A subsea pipe clamp presses pipes down into a pair of claws with a wide vee block, but pipes of 32 to 110 mm lie too deep for it. This adapter, eight a year, bridges the gap. The datum is the ridge where the block's two flanks meet. They fall at 16° on either side, 160 mm out, with M10 threads 58 and 110 mm along each. These threads otherwise hold the block's toothed liners, which are taken off for the adapter. With the clamp fully down, the shut claws' tips are 128 mm below the ridge and 30 mm apart, and their faces rise outward at 24°. The clamp pushes with 41 kN. When not in use, the adapter hangs on two M10 screws 45 mm apart, one above the other, in sea water.

The adapter must reach about 110 mm below the ridge and pass 41 kN straight up into the block. I cut it in one piece from 25 mm stainless 316, which needs no paint where pipes rub. Eight a year suit plasma cutting, with the holes drilled in a jig.

Two wings, 20 mm thick, lie flat on the 16° flanks, and an M10 screw holds each at the outer thread. They only carry the adapter's weight; the push goes through the flanks.

The nose is 40 mm wide at its end and widens to about 85 at the wings. A notch in its end, 10 mm deep, centres the pipe. The notch's floor is 110 below the ridge, enough to press on pipes down to 32 mm, and its tips stay about 6 mm above the claws.

Two 11 mm holes in the nose, 45 apart, serve for stowing. Across the lower one 52 × 25 mm remain: 41,000 / 1,300 = 32 MPa.

The part in build123d (millimetres):

```python
"""Small vee. For pipes of 32 to 110 it is screwed under a vee block in place of the liners, and reaches down between the shut claws"""

from math import radians, sin, tan
from build123d import *

CLEAR = {3: 3.4, 4: 4.5, 5: 5.5, 6: 6.6, 8: 9, 10: 11, 12: 13.5, 16: 17.5, 20: 21}
TOOTH = 13
LINER_SCREW = 26
LINER_LONG = 12 * TOOTH
LINER_SETBACK = 6
VEE_ANGLE = 16
VEE_HALF = 160
VEE_LINER_AT = LINER_LONG / 2 + LINER_SETBACK
SMALL_VEE_T = 25
SMALL_VEE_WING = (130, 20)
SMALL_VEE_NOSE = (20, 110)
SMALL_VEE_SPOTS = [(0, -30), (0, -75)]
UP = Vector(0, 0, 1)


def rounded(corners, closed=True):
    """A wire through corners (x, y) or (x, y, radius)."""
    points, marks = [Vector(c[0], c[1]) for c in corners], []
    for k, (p, c) in enumerate(zip(points, corners)):
        if len(c) < 3 or not closed and k in (0, len(points) - 1):
            marks.append((p, None, p))
            continue
        a, b = (points[k - 1] - p).normalized(), (points[(k + 1) % len(points)] - p).normalized()
        half = radians(a.get_angle(b)) / 2
        marks.append((p + a * (c[2] / tan(half)), p + (a + b).normalized() * (c[2] / sin(half) - c[2]), p + b * (c[2] / tan(half))))
    edges = []
    for k, (start, middle, end) in enumerate(marks):
        if middle is not None:
            edges.append(Edge.make_three_point_arc(start, middle, end))
        if closed or k < len(marks) - 1:
            edges.append(Edge.make_line(end, marks[(k + 1) % len(marks)][0]))
    return Wire(edges)


def outline(corners):
    face = Face(rounded(corners))
    return face if face.normal_at().Z > 0 else Face(rounded(corners[::-1]))


def flipped(corners):
    return [(-c[0], *c[1:]) for c in reversed(corners)]


def symmetric(half):
    return half + [c for c in flipped(half) if c[0]]


def facing(at, way, x=None):
    """The place at a point whose z points along way."""
    return Location(Plane(origin=at, z_dir=way, x_dir=x))


def on_edge(a, b, run):
    """The place that lies run along the line from a to b: x along the line, z square to it on its left."""
    along = (Vector(*b[:2]) - Vector(*a[:2])).normalized()
    return facing(Vector(*a[:2]) + along * run, UP.cross(along), along)


def cut_out(d, *spots):
    with Locations(*spots):
        Circle(d / 2, mode=Mode.SUBTRACT)


VEE_DROP = VEE_HALF * tan(radians(VEE_ANGLE))
SMALL_VEE_FACES = [on_edge((0, 0), (-VEE_HALF, -VEE_DROP), 0), on_edge((0, 0), (VEE_HALF, -VEE_DROP), 0) * Rot(180, 0, 0)]
SMALL_VEE_SEATS = [face * Pos(VEE_LINER_AT + LINER_SCREW, 0, SMALL_VEE_WING[1]) for face in SMALL_VEE_FACES]

(length, thick), (half, reach) = SMALL_VEE_WING, SMALL_VEE_NOSE
root, tip, end, ridge = ((SMALL_VEE_FACES[1] * Pos(run, 0, out)).position for run, out in ((50, thick), (length, thick), (length, 0), (10, 0)))
with BuildPart() as vee:
    with BuildSketch():
        add(outline(symmetric([(0, -reach, 3), (half, -reach - half / 2), (root.X, root.Y, 20), (tip.X, tip.Y, 4), (end.X, end.Y), (ridge.X, ridge.Y)])))
        cut_out(CLEAR[10], *SMALL_VEE_SPOTS)
    extrude(amount=SMALL_VEE_T / 2, both=True)
    with Locations(*SMALL_VEE_SEATS):
        Hole(CLEAR[10] / 2, thick + 1)

result = vee.part
```
